- Needed: a seal between a plastic housing and its flat cover, to keep spray off live copper bars.
- Measure from the housing's centre, with y along its length.
- Housing rim: 65 × 142 mm outside, wall 2 mm.
- At each end the wall is cut away at the rim over 57 mm, where the leads leave. A rubber lead seal, 6 mm thick, stands against the inside of the wall, level with the rim, and closes this gap. It must be covered too.
- Cover: flat, 65 × 142 mm, stopped by posts exactly 1 mm from the rim. The posts are 6 mm across and stand along the centre line out to y = ±56.
- The cover is held by small plastic-thread screws, so sealing force must stay low.
- Opened now and then for service; must seal again.
- Water, pesticide, fertiliser.
- 1,000 a year.

The gap is fixed at 1 mm, so the seal's free thickness sets its squeeze. Sponge sheet of 1.5 mm is pressed by a third. That closes small steps between rim and rubber seals with little force, which suits screws in plastic. Solid rubber would push much harder for the same squeeze. The sponge must be closed-cell EPDM: open cells would soak up spray and lead it to the bars, and EPDM stands water, fertiliser and diluted pesticide.

The outside follows the cover, 65 × 142 mm with 3 mm corners, so it is easy to place by eye. The opening is 57 × 126 mm. Along the sides this leaves strips 4 mm wide over a 2 mm wall. Their outer edges are flush with the wall, so the gasket must be laid within 1 mm: that far off, it still covers 1 mm of the wall on the worse side. At the ends the strips are 8 mm wide and cover what is left of the wall and the whole 6 mm lead seal; across the 57 mm gap they seal on this rubber alone.

The opening clears the posts. A steel-rule die cuts the ring in one stroke, and such a die is cheap enough for 1,000 a year.

The part in build123d (millimetres):

```python
"""Bus gasket. Sponge, squeezed by a third under the housing's rim and the lead seals.
Drawn at its free thickness, upward from the cover at z = 492; the housing's centre is at x = 271, y = 0"""

from build123d import *

BUS_X = (254, 288)
BUS_BOX = (65, 142)
BUS_WALL = 2
BUS_RIM = 493
BUS_GASKET_T = 1.5
LEAD_SEAL_T = 6


def oblong(length, width, radius=0, x=0, y=0):
    return [(x + a * length / 2, y + b * width / 2, radius) for a, b in ((1, 1), (-1, 1), (-1, -1), (1, -1))]


def rounded(corners):
    """A plane outline through corners (x, y) or (x, y, radius)."""
    with BuildSketch() as outline:
        with BuildLine():
            Polyline(*[c[:2] for c in corners], close=True)
        make_face()
        for x, y, radius in (c for c in corners if len(c) > 2 and c[2]):
            fillet(outline.vertices().sort_by_distance((x, y, 0))[0], radius)
    face = outline.sketch.face()
    return face if face.normal_at().Z > 0 else -face


def plate(outline, holes, low, thick):
    """A flat sheet with round holes ((x, y), diameter)."""
    with BuildPart() as part:
        with BuildSketch(Plane.XY.offset(low)):
            add(outline)
            for at, d in holes:
                with Locations(at):
                    Circle(d / 2, mode=Mode.SUBTRACT)
        extrude(amount=thick)
    return part.part


BUS_MID = sum(BUS_X) / 2
GASKET_FITTED = BUS_GASKET_T * 2 / 3
BUS_IN = [size - 2 * BUS_WALL for size in BUS_BOX]
COVER_TOP = BUS_RIM - GASKET_FITTED


def bus_cover_outline():
    return rounded(oblong(*BUS_BOX, 1.5 * BUS_WALL, BUS_MID))


with BuildSketch() as outline:
    add(bus_cover_outline())
    add(rounded(oblong(BUS_IN[0] - 4, BUS_IN[1] - 2 * LEAD_SEAL_T, 1, BUS_MID)), mode=Mode.SUBTRACT)

result = plate(outline.sketch, [], COVER_TOP, BUS_GASKET_T)
```
